- Carries cooling water from the plasma source of a benchtop deposition system to a hose elbow behind it.
- Datum: centre of the riser's socket floor; x right, y back, z up.
- Start: stainless riser, socket 6.1 mm bore and 8 mm deep, opening upward.
- End: 6 mm compression elbow centred on (18, 104, 174.3). The tube enters along +y and stops at y = 96.
- The inlet's elbow sits at (−11.2, 121.5, 171.3). Elbow bodies are 11 mm square; their nuts measure 12.7 mm across flats.
- An earthed screen spans x 2.9 to 62.9 and y 46 to 66 below the tube's upper run. Its top is at z = 163.3.
- Water: 15 °C, 2 l/min, up to 3 bar.
- Ten a year.

The tube has to leave a vertical socket, pass over an earthed screen and enter an elbow that lies behind and to one side. I bend it from 6 × 0.8 mm copper, which bends easily and can be torch-brazed into the stainless riser.

- **Bore:** 4.4 mm gives 15.2 mm², so 2 l/min flows at 33,300 / 15.2 = 2.2 m/s.
- **Side step:** two shallow bends move the tube 18 mm to the right. Without them the two water tubes would lie 11.2 mm apart, but half a nut and half an elbow body need 6.35 + 5.5 = 11.85 mm.
- **Upper run:** its axis is at z = 174.3, which leaves 8 mm between the tube and the top of the screen.
- **Ends:** both are straight, so one fills the socket and the other takes the compression ferrule.

All bends have a 13 mm centre-line radius.

The model, in OpenSCAD:

```openscad
// Water outlet tube. The origin lies 137.7 mm below the brief's datum,
// so the tube starts at z = 137.7, on the riser's socket floor.

$fn = 96;

DECK_Z = 336;
CHAMBER_H = 380;
ISO_T = 12;
WEB = 3.9;
CHAMBER_Z = DECK_Z + WEB;
LID_Z = CHAMBER_Z + CHAMBER_H + WEB;
SOURCE_Z = LID_Z + ISO_T + WEB;
PLATEN_Z = 510;
GAP = 51;
SHOWER_T = 3;
ELECTRODE_T = 20;
INSULATOR_T = 10;
SOURCE_FLOOR_T = 14;
FOIL_T = 0.5;
SHOWER_Z = PLATEN_Z + GAP;
INSULATOR_Z = SHOWER_Z + SHOWER_T + ELECTRODE_T;
SOURCE_FLOOR_Z = INSULATOR_Z + INSULATOR_T + 2 * FOIL_T;
WATER_TOP = 921;
LINE_D = 6;
LINE_WALL = 0.8;
LINE_BEND = 13;
SOURCE_TOP = SOURCE_Z + ISO_T;
SOURCE_FLOOR_TOP = SOURCE_FLOOR_Z + SOURCE_FLOOR_T;
RISER_SOCKET = 8;
RISER_L = SOURCE_TOP + 3 - SOURCE_FLOOR_TOP;
WATER_RISE = WATER_TOP - SOURCE_FLOOR_TOP;
WATER_FOOT = [0, 0, RISER_L - RISER_SOCKET];
WATER_OUTLET_WAY = [
    WATER_FOOT,
    [0, 0, WATER_RISE - 116],
    [18, 0, WATER_RISE - 72],
    [18, 0, WATER_RISE],
    [18, 96, WATER_RISE]
];

function unit(v) = v / norm(v);

// Stations [point, direction] round the bend at corner p, from direction u to v
function bend(p, u, v, radius) =
    let (
        angle = acos(u * v),
        n = unit(v - (u * v) * u),
        start = p - radius * tan(angle / 2) * u,
        steps = ceil($fn * angle / 360)
    )
    [for (i = [0 : steps])
        let (a = angle * i / steps)
        [start + radius * (sin(a) * u + (1 - cos(a)) * n),
         cos(a) * u + sin(a) * n]];

// Circle of radius r about a station, tilted from +z to the station's direction
function ring(station, r) =
    let (w = station[1])
    [for (j = [0 : $fn - 1])
        let (q = r * [cos(360 * j / $fn), sin(360 * j / $fn), 0])
        station[0] + q - (q * w) / (1 + w[2]) * (w + [0, 0, 1])];

module tube(corners, d, wall, radius) {
    last = len(corners) - 1;
    legs = [for (i = [0 : last - 1]) unit(corners[i + 1] - corners[i])];
    path = concat(
        [[corners[0], legs[0]]],
        [for (i = [1 : last - 1])
            each bend(corners[i], legs[i - 1], legs[i], radius)],
        [[corners[last], legs[last - 1]]]
    );
    n = len(path);

    // Up the outside, then back down the bore
    rings = concat(
        [for (i = [0 : n - 1]) ring(path[i], d / 2)],
        [for (i = [n - 1 : -1 : 0]) ring(path[i], d / 2 - wall)]
    );
    m = len(rings);

    polyhedron(
        points = [for (loop = rings) each loop],
        faces = [
            for (k = [0 : m - 1], j = [0 : $fn - 1])
                let (
                    a = k * $fn,
                    b = ((k + 1) % m) * $fn,
                    next = (j + 1) % $fn
                )
                each [[a + j, b + j, b + next], [a + j, b + next, a + next]]
        ],
        convexity = 6
    );
}

tube(WATER_OUTLET_WAY, LINE_D, LINE_WALL, LINE_BEND);
```
